A push-button box, 560 mm long, 80 mm wide and about 1.8 kg, hangs in front of a machine's bed plate, tilted 35 degrees toward the operator. Two of these parts hold it, one near each end. Take the box's lower front edge as datum. The bed plate is 10 mm thick; its front edge is 40 mm behind the datum and its underside 12 mm above. The box's floor rises rearward at 35 degrees. An M4 screw comes through that 4 mm floor, square to it, 14 mm up the slope, and reaches 8 mm beyond. The buttons stand 46 mm up the slope, and a hard slap on one can reach 200 N. Two a year.

All the interfaces lie in one upright plane, so a flat profile does the job: laser-cut from 10 mm S235, with no bends, and welded to the bed plate.

The top edge slopes at 35 degrees from the datum to the plate's front edge, a length of 40/cos 35° = 48.8 mm. The buttons are 46 mm up, so a slap lands within the supported length and doesn't lever the box off its screw.

Behind the slope, a step fits the bed plate: the bracket meets its front edge and runs 40 mm along its underside. The step locates the bracket for welding and gives weld length in two directions.

The thickness comes from the screw. An M4 thread in the cut edge leaves 3 mm of metal on each side. It is 10 mm deep, for the 8 mm that the screw reaches.

CAD program (build123d, mm):

```python
"""Station bracket. Origin: at the station's lower front edge."""

import math
from build123d import *

PITCH = {3: 0.5, 4: 0.7, 5: 0.8, 6: 1, 8: 1.25, 10: 1.5, 12: 1.75, 16: 2, 20: 2.5}
BED_PLATE_Z = 690
BED_PLATE_Y = (-345, -235)
STATION_FOOT = (-385, 678)
STATION_TILT = 35
STATION_SCREW_Y = 14
PLANES = {"x": Plane.YZ, "y": Plane.XZ, "z": Plane.XY}
AXES = {"x": Vector(1, 0, 0), "y": Vector(0, 1, 0), "z": Vector(0, 0, 1)}


def across(axis, level):
    return Plane(AXES[axis] * level, PLANES[axis].x_dir, PLANES[axis].z_dir)


def about(size, middle=0):
    return middle - size / 2, middle + size / 2


def rounded_polygon(corners, plane=Plane.XY):
    """A corner's third number is its radius."""
    with BuildSketch(plane) as outline:
        Polygon(*[c[:2] for c in corners], align=None)
        for corner in corners:
            if len(corner) == 3:
                fillet(outline.vertices().sort_by_distance(corner[:2])[0], corner[2])
    return outline.sketch


def prism(axis, span, corners, mode=Mode.ADD):
    extrude(rounded_polygon(corners, across(axis, min(span))), abs(span[1] - span[0]), AXES[axis], mode=mode)


with BuildPart() as part:
    edge, under, tilt = BED_PLATE_Y[0] - STATION_FOOT[0], BED_PLATE_Z - STATION_FOOT[1], math.radians(STATION_TILT)
    prism("x", about(10), [(0, 0), (14, -16), (edge + 40, under - 8), (edge + 40, under), (edge, under), (edge, edge * math.tan(tilt))])
    with Locations(Rot(X=STATION_TILT) * Pos(0, STATION_SCREW_Y, 0)):
        Hole(2, 10)
        Hole((4 - PITCH[4]) / 2, 10 + 3 * PITCH[4])

result = part.part
```
